This piece closes the front of a hand-held screwdriver. It clamps the clutch barrel on the gear case and holds the two half shells shut.

The datum is the gear case's front end face.
- Gear case: steel, outside thread M30 × 1, from the datum to 5 mm behind it.
- Barrel: its flange, 28.8 mm across and 2 mm thick, lies on the datum face. Ahead of the flange the barrel is 26.5 mm across. Its torque scale starts 8.3 mm ahead of the datum and must stay readable.
- Shells: together they form a spigot 35 mm across, from 5 to 8.5 mm behind the datum. There a shoulder of about 39 mm begins.

The clutch spring pushes the barrel forward with up to 125 N. Operators see and touch the piece, indoors and dry. It has to come off for clutch service. We need 4,000 a year.

One screwed ring can do both jobs if it seats in the right place first. I make it a union nut. Its 2.5 mm lip pulls the barrel's flange on the case's end, metal on metal, and its rear face stops 0.1 mm short of the shells' shoulder, so the plastic never takes the clamping.

Behind the lip come a 2 mm relief and 4.5 mm of M30 × 1 thread. A socket of 35.1 mm then slips over the shells' spigot and keeps the halves together.

The lip bears on the flange between 26.7 and 28.8 mm, or 92 mm². The spring's 125 N adds only 1.4 MPa there, so aluminium 6061-T6 is enough. The ring is turned and anodised black.

Outside it tapers from 38.6 to 31 mm, from the shells down toward the barrel. The wall at the front corner of the socket is about 1.2 mm. The ring ends 4.5 mm ahead of the datum, clear of the scale.

A drop of low-strength threadlocker keeps the ring from working loose under the clutch's knocks. But on a ring that is smooth all round, a spanner would find no hold to tighten it or to break it loose for service. So it has two blind holes for a pin spanner, opposite each other and square to the axis: 2.5 mm across, 1.8 mm deep at their middle, and 2 mm behind the datum. They leave about 1.1 mm of metal over the thread, the thinnest spot of the ring. Their floors are milled flat, as a drill's point would leave only 0.3 mm there.

CAD program (CadQuery, mm):

```python
"""Front ring. Its front face is z = 0 and z runs to the rear; the datum, the gear case's front end face, lies at z = 4.5."""

import math
import cadquery as cq

LEAD_IN, EDGE = 0.3, 0.5
S_CASE = 195.5
COLLAR_THREAD = 30
BARREL_FLANGE_T = 2
NUT_BORE = 26.7
S_SHELL_END, S_FRONT_RING = 187, 200
FRONT_RING_D, FRONT_RING_BAND, FRONT_RING_NOSE_D = 38.6, 2.5, 31
SHELL_SPIGOT_L = 3.5
FRONT_RING_SOCKET = 35.1
SHELL_END_GAP = 0.1
UNION_RELIEF_D = COLLAR_THREAD + 0.2
FRONT_RING_L = S_FRONT_RING - S_SHELL_END - SHELL_END_GAP
UNION_LIP_T, UNION_THREAD_Z, UNION_SOCKET_Z = S_FRONT_RING - S_CASE - BARREL_FLANGE_T, S_FRONT_RING - S_CASE, S_FRONT_RING - S_SHELL_END - SHELL_SPIGOT_L - EDGE
FRONT_RING_OUTSIDE = [(FRONT_RING_NOSE_D, 0, 0.8), (FRONT_RING_D, FRONT_RING_L - FRONT_RING_BAND), (FRONT_RING_D, FRONT_RING_L, LEAD_IN)]
FRONT_RING_INSIDE = [(NUT_BORE, 0), (NUT_BORE, UNION_LIP_T), (UNION_RELIEF_D, UNION_LIP_T), (UNION_RELIEF_D, UNION_THREAD_Z), (COLLAR_THREAD, UNION_THREAD_Z),
                     (COLLAR_THREAD, UNION_SOCKET_Z), (FRONT_RING_SOCKET, UNION_SOCKET_Z), (FRONT_RING_SOCKET, FRONT_RING_L, EDGE)]
# Two blind holes for a pin spanner, milled with flat floors; their depth counts from the taper at their middle
SPANNER_HOLE, SPANNER_DEPTH, SPANNER_Z = 2.5, 1.8, UNION_THREAD_Z + 2
SPANNER_FLOOR_R = (FRONT_RING_NOSE_D + (FRONT_RING_D - FRONT_RING_NOSE_D) * SPANNER_Z / (FRONT_RING_L - FRONT_RING_BAND)) / 2 - SPANNER_DEPTH


def half_section(outside, inside):
    """The (radius, z) points that a turned piece is revolved from, with their chamfers drawn out."""
    ring, points = outside + inside[::-1], []
    for k, (d, z, *chamfer) in enumerate(ring):
        if not chamfer:
            points.append((d / 2, z))
            continue
        for d2, z2, *_ in (ring[k - 1], ring[(k + 1) % len(ring)]):
            share = chamfer[0] / math.hypot((d2 - d) / 2, z2 - z)
            points.append(((d + (d2 - d) * share) / 2, z + (z2 - z) * share))
    return points


ring = (
    cq.Workplane("XZ")
    .polyline(half_section(FRONT_RING_OUTSIDE, FRONT_RING_INSIDE))
    .close()
    .revolve(360, (0, 0, 0), (0, 1, 0))
)

spanner_hole = (
    cq.Workplane("XZ")
    .workplane(offset=SPANNER_FLOOR_R)
    .center(0, SPANNER_Z)
    .circle(SPANNER_HOLE / 2)
    .extrude(2 * SPANNER_DEPTH)
)

result = ring.cut(spanner_hole).cut(spanner_hole.mirror("XZ"))
```
